We need a screw that draws in 8 mm raw rubber cord (density 1.15), compresses it and delivers 15 kg/h at up to 100 bar. It turns at 277 rpm, clockwise from behind, in a handheld extruder at up to 120 C.

All distances are from the front face of its thrust sleeve.

- Ahead: a 16 mm bush from 0.5 to 20.5, then a hardened 16 mm liner from 23.8 to 181.8. The cord's 13 mm port is centred at 48. The nozzle ends at 182.
- Behind: the sleeve's 12 mm bore, then a coupling with an 8 mm slot from 24 to 37. The coupling may get torque only.

The rubber pushes the screw back with 2.0 kN. Torque is 14 N m, but cold rubber raises it to 35 N m before a pin shears. Cured rubber must be cleared with hand tools, by drawing the screw out forwards. Quantity: 1,000 a year.

Two things rule this screw: it must outlast the shear pin, and it must come out through its own bore. It is turned from tempered 31CrMoV9, with the flight chased by a form tool, then nitrided and ground.

- **Flight.** Left-handed, so that clockwise turning moves rubber forward. With a 26 mm lead it moves about 1.0 cm3 a turn: 277 x 60 x 1.0 x 1.15 = 19 kg/h before leakage.
- **Channel.** 4 mm deep at the feed and 2.2 mm at the tip, a depth ratio of 1.8:1. The ring between root and bore shrinks less, from π/4 x (16² - 8.1²) = 150 mm2 at the port to π/4 x (16² - 11.5²) = 97 mm2 at the tip, so the rubber is compressed about 1.5:1.
- **Root.** At its thinnest, 7.8 mm, 35 N m gives 16 x 35,000 / (π x 7.8³) = 375 MPa, below the steel's shear yield of roughly 460 MPa.
- **Plain rear.** The channel ends 4.6 mm behind the port; the full diameter behind it seals.
- **Removal.** Nothing exceeds 15.91 mm, and an M5 thread in the tip takes a pulling bolt. In use an M5 x 6 set screw plugs this thread, to keep rubber out.
- **Tang.** 7.6 mm across its flats, it stops 1 mm short of the slot's end, so the shoulder takes all the thrust.

The part in CadQuery (millimetres):

```python
"""Extruder screw. z runs back from its tip; the thrust sleeve's front face is at z = 180. No part of it is wider than the bore. The channel ends just behind the port, and the plain land behind that seals."""

from math import radians, tan
import cadquery as cq

PITCH = {3: 0.5, 4: 0.7, 5: 0.8, 10: 1.5}
BORE = 16
FLIGHT_D, LEAD, LAND, FLANK, FLIGHT_L, ROOT_TIP, ROOT_FEED = BORE - 0.09, 26, 2, 15, 142, 11.5, 7.8  # left hand; the root tapers all the way, for a depth ratio of 1.8:1
PULLER_THREAD = 8  # the rubber presses the screw back on its thrust sleeve; with the tip's plug out, an M5 bolt draws it out forward
SHANK_D, SHANK_Z, SHANK_PLAY, SCREW_L, TANG, TANG_L = 12, 180, 0.03, 216, 7.6, 13  # the tang's play in its slot takes up misalignment


def turned(profile):
    """The half section through (diameter, z) corners, revolved about z."""
    return cq.Workplane("XZ").polyline([(d / 2, z) for d, z in profile]).close().revolve(360, (0, 0, 0), (0, 1, 0))


def drilled(d, depth, tap=0, tapped=0):
    """A blind hole from the origin along z, with the drill's point, and its thread at the major diameter."""
    mouth = [(tap, 0), (tap, tapped), (d, tapped)] if tap else [(d, 0)]
    return turned([(0, 0), *mouth, (d, depth), (0, depth + 0.3 * d)])


def tapped(m, depth):
    return drilled(m - PITCH[m], depth + 3 * PITCH[m], m, depth)


def flight_turn():
    """One turn of the flight, from its land at the bore down into the root."""
    depth = (BORE - ROOT_FEED) / 2 + 0.5
    foot = LAND / 2 + depth * tan(radians(FLANK))
    corners = [(BORE / 2, -LAND / 2), (BORE / 2, LAND / 2), (BORE / 2 - depth, foot), (BORE / 2 - depth, -foot)]
    helices = [
        cq.Wire.makeHelix(LEAD, LEAD, r, center=cq.Vector(0, 0, z), lefthand=True).Edges()[0] for r, z in corners
    ]
    sides = [cq.Face.makeRuledSurface(a, b) for a, b in zip(helices, helices[1:] + helices[:1])]
    ends = [
        cq.Face.makeFromWires(cq.Wire.makePolygon([cq.Vector(r, 0, z + rise) for r, z in corners], close=True))
        for rise in (0, LEAD)
    ]
    return cq.Solid.makeSolid(cq.Shell.makeShell(sides + ends))


SHANK = SHANK_D - SHANK_PLAY
CHANNEL_END = FLIGHT_L + (FLIGHT_D - ROOT_FEED) / 2 * tan(radians(FLANK))
SCREW_SHANK = [(FLIGHT_D, SHANK_Z - 1), (FLIGHT_D - 0.6, SHANK_Z), (SHANK, SHANK_Z), (SHANK, SCREW_L - 1.5), (SHANK - 3, SCREW_L)]

turn = flight_turn()
turns = cq.Workplane("XY").newObject(
    [turn.moved(cq.Location((0, 0, z))) for z in range(-LEAD // 2, FLIGHT_L + LEAD // 2, LEAD)]
)
flight = cq.Workplane("XY").circle(FLIGHT_D / 2).extrude(CHANNEL_END).intersect(turns)
tang_sides = (
    cq.Workplane("XY", origin=(0, 0, SCREW_L - TANG_L))
    .pushPoints([(side * (TANG + BORE) / 2, 0) for side in (-1, 1)])
    .rect(BORE, 2 * BORE)
    .extrude(TANG_L)
)

result = (
    turned([(0, 0), (ROOT_TIP, 0), (ROOT_FEED, FLIGHT_L), (FLIGHT_D, CHANNEL_END), *SCREW_SHANK, (0, SCREW_L)])
    .union(flight)
    .cut(tapped(5, PULLER_THREAD))
    .cut(tang_sides)
)
```
